Three shafts lie one inside another at a robot's elbow. This gear drives the middle one, and grease must not creep along them. Positions run rearwards from the rear face of the middle shaft's bearing.

- Middle shaft: 30 mm diameter, ending at 24 mm, with a key 6 × 4 × 20 at 2 to 22 mm.
- Motor pinion: 23 teeth, module 2, 20°, from 17 to 35 mm, 84 mm off the axis.
- A lip seal 40 × 55 × 7 stands round the gear at 2 to 9 mm. Its lip needs a running surface.
- A lip seal 18 × 35 × 7, round the inner 18 mm shaft at 25 to 32 mm, turns with the gear and needs a seat.
- The gear must locate the bearing's inner ring.
- Room: 55 mm across up to 11 mm, but 44 mm at 0 to 2 mm, inside the lugs of the bearing's circlip; nothing beyond 36 mm.
- Peak 52 N m, reversing; 1,340 rpm. Flanks cannot be ground.
- Yearly need: 1,200.

A distance of 84 mm with a pinion of 23 gives 61 teeth. The rim matches the pinion's 18 mm. At 52 N m the teeth carry 52 / 0.061 = 850 N, light work for 16MnCr5.

The seals shape the rest. In front of the rim a 40 mm hub reaches to the bearing and stops its ring. Case-hardened and ground, the hub is also the outer seal's running surface. A cone down to 37 mm at its end lets the lip ride up without being cut. The rear of the bore opens to 35 mm for 10 mm, which seats the inner seal.

Between them the bore is ground to 29.96 mm and pressed on the shaft, and a 6 mm keyway backs up the grip. It leaves about 3 mm of hub under the seal.

The blank is turned, broached and hobbed before hardening. One piece thus does the work of gear, spacer and seal sleeve.

The model, in build123d:

```python
"""J5 drive gear. z runs forwards along the forearm; the rear face of the middle shaft's bearing lies at z = 222."""

import functools
import math
from typing import NamedTuple
from build123d import *

EDGE = 0.5  # chamfer of turned edges
PRESS = 0.04  # of a gear on its shaft, or a needle cup in its bore
TIGHT = 0.012  # m5 or N7, under the ring of a bearing that turns
BACKLASH = 0.025  # of the module, off each tooth; the teeth are superfinished after hardening instead of ground
BEARINGS = {"6002": (15, 32, 9), "6005": (25, 47, 12), "6006": (30, 55, 13), "6010": (50, 80, 16), "7010": (50, 80, 16),
            "6805": (25, 37, 7), "6820": (100, 125, 13), "6821": (105, 130, 13), "6902": (15, 28, 7), "6904": (20, 37, 9)}
BORE_CIRCLIPS = {32: (33.7, 1.2, 4.8), 55: (58, 2, 6.8), 80: (83.5, 2.5, 8.5)}  # DIN 472: groove, thickness and height of the lugs
TUBE_BEARINGS = (305, 914)
SHAFT_BEARING = 160
MIDDLE_BEARING = 222
TUBE_SEAL = (65, 80, 8)
J5_REAR_SEAL = (40, 55, 7)
J6_SEAL = (18, 35, 7)
J6_SEAL_BACK = 197
MODULE = 2
STAGES = {"J1": (30, 120), "J4": (24, 68), "J5": (23, 61), "J6": (30, 54)}  # pinion and wheel
WRIST_TEETH = {"J4": (211, 235), "J5": (187, 205), "J6": (163, 183)}  # along the forearm


def polar(radius, angle):
    return radius * math.cos(math.radians(angle)), radius * math.sin(math.radians(angle))


def outline(corners, plane=Plane.XY):
    """A sketch through corners (x, y) or (x, y, radius)."""
    with BuildSketch(plane) as sketch:
        Polygon(*[corner[:2] for corner in corners], align=None)
        for x, y, radius in (corner for corner in corners if len(corner) == 3):
            fillet(sketch.vertices().sort_by_distance((x, y, 0))[0], radius)
    return sketch.sketch


def slab(corners, z0, z1, plane=Plane.XY, edge=0.0, taper=0.0):
    """An outline extruded from z0 to z1 of a plane, with both rims rounded by edge."""
    with BuildPart() as part:
        extrude(outline(corners, Plane.XY.offset(z0)), z1 - z0, taper=taper)
        if edge:
            rims = part.edges().group_by(Axis.Z)
            fillet(rims[0] + rims[-1], edge)
    return plane.location * part.part


def revolved(profile, plane=Plane.XY):
    """A profile of (radius, z) corners revolved about a plane's normal."""
    with BuildPart() as part:
        revolve(outline(profile, Plane.XZ), Axis.Z)
    return plane.location * part.part


def ring(outer, inner, z0, z1, plane=Plane.XY, at=(0, 0)):
    return plane.location * Pos(*at) * revolved([(inner / 2, z0), (outer / 2, z0), (outer / 2, z1), (inner / 2, z1)])


def cut(*solids):
    add(list(solids), mode=Mode.SUBTRACT)


def clip_groove(d):
    """Diameter and width of the groove for a bore's circlip."""
    groove, thickness, _ = BORE_CIRCLIPS[d]
    return groove, thickness + (0.1 if thickness < 2 else 0.15)


class Round(NamedTuple):
    """A turned piece about z: its outside and inside as (radius, z) from the lower end up, and the grooves (z, diameter, width) of each."""
    outside: list
    inside: list = []
    grooves: list = []
    bore_grooves: list = []


def steps(z, *lands, inside=False):
    """A profile from z on through lands (diameter, z of its end), with a chamfer on each edge that stands out."""
    way, points = (1 if inside else -1), []
    for k, (d, end) in enumerate(lands):
        free = [not 0 <= n < len(lands) or way * (lands[n][0] - d) > 3.8 * EDGE for n in (k - 1, k + 1)]
        points += [(d / 2 + way * EDGE, z), (d / 2, z + EDGE)] if free[0] else [(d / 2, z)]
        points += [(d / 2, end - EDGE), (d / 2 + way * EDGE, end)] if free[1] else [(d / 2, end)]
        z = end
    return points


def bores(z, *lands):
    return steps(z, *lands, inside=True)


def coned(lower, upper):
    """Two profiles joined by a cone, over which a seal's lip rides up."""
    return [*lower[:-2], (lower[-2][0], lower[-1][1]), (upper[1][0], upper[0][1]), *upper[2:]]


def turned(shape):
    ends = [(0, shape.outside[0][1]), (0, shape.outside[-1][1])]
    with BuildPart() as part:
        revolve(outline(shape.outside + (shape.inside or ends)[::-1], Plane.XZ), Axis.Z)
        for z, d, width in shape.grooves:
            cut(ring(d + 30, d, z, z + width))
        for z, d, width in shape.bore_grooves:
            cut(ring(d, 0, z, z + width))
    return part.part


class Key(NamedTuple):
    """A parallel key, DIN 6885, on the +x side of a shaft."""
    shaft: float
    z: float
    width: float
    height: float
    length: float

    @property
    def floor(self):
        return self.shaft / 2 - 0.6 * self.height

    @property
    def roof(self):
        return self.floor + self.height + 0.2


def keyway(width, roof, z0, z1):
    return slab([(0, -width / 2), (roof, -width / 2), (roof, width / 2), (0, width / 2)], z0, z1)


def half_tooth(module, teeth, radius, angle=20):
    """Half the angle that a tooth fills at a radius, in degrees."""
    involute = lambda roll: math.tan(roll) - roll
    pressure, pitch = math.radians(angle), module * teeth / 2
    base = pitch * math.cos(pressure)
    return math.degrees((math.pi / 2 - BACKLASH) / teeth + involute(pressure) - involute(math.acos(min(base / radius, 1))))


def flank_radii(module, teeth, addendum=1.0, angle=20):
    """Root, start of the involute, its middle, and tip."""
    pitch = module * teeth / 2
    root, tip = pitch - 1.25 * module, pitch + addendum * module
    base = pitch * math.cos(math.radians(angle))
    start = base if base > root + 0.1 * module else root
    return root, start, (start + tip) / 2, tip


@functools.cache
def gear_outline(module, teeth, addendum=1.0, angle=20):
    """A spur gear with a tooth on +x."""
    root, *flank = flank_radii(module, teeth, addendum, angle)
    edges = []
    for k in range(teeth):
        at = lambda radius, side, n=k: polar(radius, 360 * n / teeth + side * half_tooth(module, teeth, radius, angle))
        for side in (-1, 1):
            edges.append(Edge.make_three_point_arc(*[at(radius, side) for radius in flank]))
            if flank[0] > root:
                edges.append(Edge.make_line(at(root, side), at(flank[0], side)))
        edges.append(Edge.make_three_point_arc(at(flank[2], -1), at(flank[2], 0), at(flank[2], 1)))
        edges.append(Edge.make_line(at(root, 1), at(root, -1, k + 1)))
    return Face(Wire(edges))


def hobbed(module, teeth, z0, z1, angle=20):
    """Cuts the gaps between the teeth from the blank being built."""
    with BuildPart() as gaps:
        with BuildSketch(Plane.XY.offset(z0)):
            Circle(module * (teeth / 2 + 2))
            add(gear_outline(module, teeth, 1.1, angle), mode=Mode.SUBTRACT)
        extrude(amount=z1 - z0)
    cut(gaps.part)


J4_TUBE_KEYS = Key(50, 272, 8, 5, 40), Key(50, 944, 8, 5, 22)
J5_TUBE_KEY, J6_SHAFT_KEY = Key(30, 210, 6, 4, 20), Key(17, 178, 5, 5, 14)
MIDDLE_SHOULDER = MIDDLE_BEARING + BEARINGS["6006"][2]


def wheel_rim(axis, *hub):
    return steps(WRIST_TEETH[axis][0], (MODULE * (STAGES[axis][1] + 2), WRIST_TEETH[axis][1]), *hub)


WHEEL_BLANKS = {  # the J4 and J5 hubs run in the seals outside them, and their bores hold the seals of the shafts inside
    "J4": Round(coned(wheel_rim("J4", (TUBE_SEAL[0], TUBE_BEARINGS[0] - 5)), steps(TUBE_BEARINGS[0] - 1.5, (59, TUBE_BEARINGS[0]))),
                bores(WRIST_TEETH["J4"][0], (BEARINGS["6006"][1] - TIGHT, MIDDLE_SHOULDER), (J4_TUBE_KEYS[0].shaft - PRESS, TUBE_BEARINGS[0])),
                bore_grooves=[(MIDDLE_BEARING - clip_groove(55)[1], *clip_groove(55))]),
    "J5": Round(coned(wheel_rim("J5", (J5_REAR_SEAL[0], MIDDLE_BEARING - 4)), steps(MIDDLE_BEARING - 1, (37, MIDDLE_BEARING))),
                bores(WRIST_TEETH["J5"][0], (J6_SEAL[1], J6_SEAL_BACK), (J5_TUBE_KEY.shaft - PRESS, MIDDLE_BEARING))),
    "J6": Round(wheel_rim("J6", (28, WRIST_TEETH["J6"][1] + 3)), bores(WRIST_TEETH["J6"][0], (48, SHAFT_BEARING + 10.5), (J6_SHAFT_KEY.shaft - PRESS, WRIST_TEETH["J6"][1] + 3))),
}
WHEEL_KEYS = {"J4": J4_TUBE_KEYS[0], "J5": J5_TUBE_KEY, "J6": J6_SHAFT_KEY}
axis = "J5"

blank, key = WHEEL_BLANKS[axis], WHEEL_KEYS[axis]
with BuildPart() as wheel:
    add(turned(blank))
    cut(keyway(key.width, key.roof, blank.outside[0][1], blank.outside[-1][1]))
    hobbed(MODULE, STAGES[axis][1], *WRIST_TEETH[axis])

result = wheel.part
```
